- One half of the housing in which a track's idler slides and recoils. Its mirror image meets it at the middle plane, y = 0.
- Datum: the idler's axis with a new track. u runs forward along the slide, which rises 5°; w is square to it, upward.
- Idler: radius 126, rim 25 wide; it moves back up to 85 mm.
- Beam wall: inner face at y = 79.
- Bulkhead: u = -454 to -439, reaching y = 73.
- Two guide rails, 25 × 12 × 300, stand on the side wall at w = ±62, u = -294 to 6.
- Under the side wall, plates across the beam come up to a level plane 161 below the axis; inside it they reach 116 below.
- Track: its horns pass above w = 106; ahead and below, its inner face runs 126 from the axis, at 39° to the slide.
- Loads: 40 kN backward on the bulkhead, shared by both halves; 11 kN sideways at the idler.
- Mud and water. 80 a year.

The half needs a side wall for the rails and a roof that meets its twin, so one L of 6 mm S355 does it: laser-cut and folded once, with a 10 mm inside radius. The wall's outer face comes to y = 79 and lies against the beam, where it is welded.

The roof's top is at w = 91, 15 mm under the horns. It stops at u = -115 to leave the idler free. Fully back, the rim still cuts the roof's underside as far as u = -178, so a slot 25 mm wide in each half runs on to -185.

The lower edge is level, 1 mm above the cross plates. At the front it rises nearly parallel to the track and stays 64 mm or more from it, so a kerb can push the rubber in.

The backward load is small for this section. The sideways load is not: ahead of the roof it is mainly the rails that stiffen the wall. I estimate 7 mm of bend and 0.8 mm of set at 11 kN, still to be tested.

The model, in CadQuery:

```python
"""Left housing half."""

from math import cos, radians, sin
import cadquery as cq


def toward(point, length, angle):
    """The point so far from another, at an angle from +x."""
    return (point[0] + length * cos(radians(angle)), point[1] + length * sin(radians(angle)))


CARCASS_T = 28
LUG_H = 24
SPROCKET_R = 178
SPROCKET = (-790, SPROCKET_R + CARCASS_T + LUG_H)
WHEEL_CENTRES, INCLINE = 1560, 5
IDLER = toward(SPROCKET, WHEEL_CENTRES, INCLINE)
PLATE_T, PLATE_R = 6, 10
BEAM_W = 170
BEAM_INSIDE = BEAM_W - 2 * PLATE_T
ADJUST = 60
HEAD_U = -155
HEAD_LIP = 10
PIN_D = 12
PIN_U = HEAD_U - HEAD_LIP - PIN_D / 2
BLOCK_T = 25
SEAT_T = 12
SEAT_PLAY = 0.5
SPRING_L = 183
SEAT_U = PIN_U - BLOCK_T / 2 - SPRING_L
CYLINDER_U = SEAT_U - SEAT_T - SEAT_PLAY
RAM_U = CYLINDER_U - ADJUST
BULKHEAD_T = 15
HOUSING_REAR, HOUSING_FRONT, HOUSING_TOP, HOUSING_BOTTOM_Z = RAM_U - BULKHEAD_T, 30, 91, 206
HOUSING_ROOF_END, HOUSING_WALL_TOP, HOUSING_SLOT = -115, 70, (-185, 50, 15)  # the slot's end, width and corner radius
HOUSING_CHIN = -98
HOUSING_NOSE_W = -55
HOUSING_BROW = 25


def housing_floor(u):
    """The w of the idler housing's level lower edge."""
    return (HOUSING_BOTTOM_Z - IDLER[1] - u * sin(radians(INCLINE))) / cos(radians(INCLINE))


def make_left_housing_half():
    # The idler housing is too deep a channel for the brake, so two halves are welded along its roof
    side = [(HOUSING_REAR, housing_floor(HOUSING_REAR)), (HOUSING_CHIN, housing_floor(HOUSING_CHIN)), (HOUSING_FRONT, HOUSING_NOSE_W),
            (HOUSING_FRONT, HOUSING_WALL_TOP - HOUSING_BROW),
            (HOUSING_FRONT - HOUSING_BROW, HOUSING_WALL_TOP), (HOUSING_ROOF_END, HOUSING_WALL_TOP), (HOUSING_ROOF_END, 2 * HOUSING_TOP),
            (HOUSING_REAR, 2 * HOUSING_TOP)]
    slot_end, slot_w, slot_r = HOUSING_SLOT
    outer_r = PLATE_R + PLATE_T
    profile = cq.Workplane("XZ").polyline(side).close().extrude(BEAM_W, both=True)
    slot = (
        cq.Workplane("XY", origin=(HOUSING_ROOF_END, 0, HOUSING_TOP))
        .rect(2 * (HOUSING_ROOF_END - slot_end), slot_w)
        .extrude(-PLATE_T)
        .edges("|Z")
        .fillet(slot_r)
    )
    return (
        cq.Workplane("YZ")
        .moveTo(0, HOUSING_TOP)
        .hLineTo(BEAM_INSIDE / 2 - outer_r)
        .tangentArcPoint((outer_r, -outer_r))
        .vLineTo(-2 * HOUSING_TOP)
        .hLine(-PLATE_T)
        .vLineTo(HOUSING_TOP - outer_r)
        .tangentArcPoint((-PLATE_R, PLATE_R))
        .hLineTo(0)
        .close()
        .extrude(-2 * HOUSING_REAR, both=True)
        .intersect(profile)
        .cut(slot)
    )


result = make_left_housing_half()
```
